Please design the upper wall of a press arm, a box open below. 1,500 a year. Datum: the pressure screw's axis, x towards the operator; this wall's upper face is the height datum.

It lies on two upright side plates whose outer faces are 84 mm apart and whose level top edges run from x = -308 to 93, 4.76 mm below the datum. Moving links pass 0.5 mm outside those faces. Through the wall go:

- a nut, 42 mm across, at x = 0
- a holding magnet, 65 mm across, at x = -110
- a 10 mm guide pin at x = -58, which rocks a little fore and aft but must not turn the head
- a rubber buffer's M6 stud, 6 mm long, at x = -156, y = 20

At full load the arm's bending pushes along this wall with up to 5 kN at the magnet and 10 kN at the rear end.

The side plates fix the outline: 401 x 84 mm, flush with their outer faces, because the links leave only 0.5 mm. It is 4.76 mm S235 plate, laser cut, welded on and powder coated with the arm.

The magnet's hole is 67 mm, so only 8.5 mm is left at each side. If these two strips took all of the 5 kN, they would see 5000 / 81 mm² = 62 MPa, which S235 stands easily. At the rear the full width takes 10 kN at 25 MPa.

The nut's hole is 42.8 mm, so that this wall doesn't fight the part that really locates the nut. The guide pin gets a slot, 12.6 mm long fore and aft and 10.6 mm across. The pin can rock by 1.3 mm each way, but has only 0.3 mm to turn the head. The buffer's hole is tapped M6 straight into the plate, which saves a nut inside the box.

CAD program (OpenSCAD, mm):

```openscad
// Arm top. z = 0 is its lower face; the brief's height datum, the upper face, is at z = 4.76.

$fn = 96;

PLATE = 4.76;
HANDLE_PIN = [-156, 287];
GUIDE_X = -58;
GUIDE_D = 10;
ARM_OUT = 42;
NOSE_X = 98;
NAPE_X = -308;
NUT_D = 42;
MAGNET_X = -110;
MAGNET_D = 65;
KICK_AT = [HANDLE_PIN[0], 20];  // a buffer under the handle's cross tube starts it up at light pressure

// length is over the round ends
module slot(length, d) {
    hull()
        for (side = [-1, 1])
            translate([side * (length - d) / 2, 0]) circle(d = d);
}

module top() {
    linear_extrude(PLATE)
        difference() {
            translate([NAPE_X, -ARM_OUT]) square([NOSE_X - PLATE - NAPE_X, 2 * ARM_OUT]);
            circle(d = NUT_D + 0.8);
            translate([MAGNET_X, 0]) circle(d = MAGNET_D + 2);
            translate(KICK_AT) circle(d = 6);
            translate([GUIDE_X, 0]) slot(2 + GUIDE_D + 0.6, GUIDE_D + 0.6);  // the head may nod without bending the guide pin
        }
}

top();
```
